A rental photo booth has a hatch in each side of its cabinet, for reaching the battery and fuses between bookings. We need the piece that closes it.

- The opening is 200 mm wide and 196 high, with R6 corners, in a flat steel wall.
- Four M4 nuts are fixed in the wall, on a rectangle 216 wide and 150 high about the opening's middle.
- It must keep fingers out of the electrics and stay shut in a van.
- It gets leaned on and scuffed, and guests see it.
- A technician takes it off with one hand tool.
- Either side, either way up.
- 400 a year, indoors.

A flat plate is enough. It lies on the wall all round, so it needs no flanges, and laser cutting leaves it finished but for black powder coat. I use 1.2 mm DC01.

The nuts lie 8 mm outside the opening at left and right. Going 8 mm further puts each screw midway between the opening and the plate's edge, so the width is 200 + 4 x 8 = 232. Top and bottom have no screws and need only a lap of 8, so the height is 212. Corners are R6, like the opening's.

The four holes are 5 mm for M4. That half millimetre of play each way takes up the coat and the nuts' positions, and the screw heads, 7.6 across, still cover the holes.

The hole pattern is symmetrical, so it fits both sides and either way up. A hinged door would open faster, but would add a hinge and a latch to be broken.

CAD program (build123d, mm):

```python
"""Service cover."""

from build123d import *

SKIN_T = 1.2
CLEAR = {3: 3.4, 4: 4.5, 5: 5.5, 6: 6.6, 8: 9}
HATCH_W, HATCH_H, HATCH_LAP, HATCH_PITCH = 200, 196, 8, 150
HATCH_SCREWS = (HATCH_W + 2 * HATCH_LAP, HATCH_PITCH)
UP = (0, 0, 1)


def holes(d, points, way=UP, depth=12):
    """Cutters for round holes along way, each centred on its point."""
    return [Solid.make_cylinder(d / 2, depth, Plane(Vector(p) - Vector(way) * depth / 2, z_dir=way)) for p in points]


def grid(w, h, x=0, y=0):
    return [(x + s * w / 2, y + k * h / 2) for s in (-1, 1) for k in (-1, 1)]


with BuildPart() as cover:
    with BuildSketch():
        RectangleRounded(HATCH_W + 4 * HATCH_LAP, HATCH_H + 2 * HATCH_LAP, 6)
    extrude(amount=SKIN_T)
    add(holes(CLEAR[4] + 0.5, grid(*HATCH_SCREWS)), mode=Mode.SUBTRACT)

result = cover.part
```
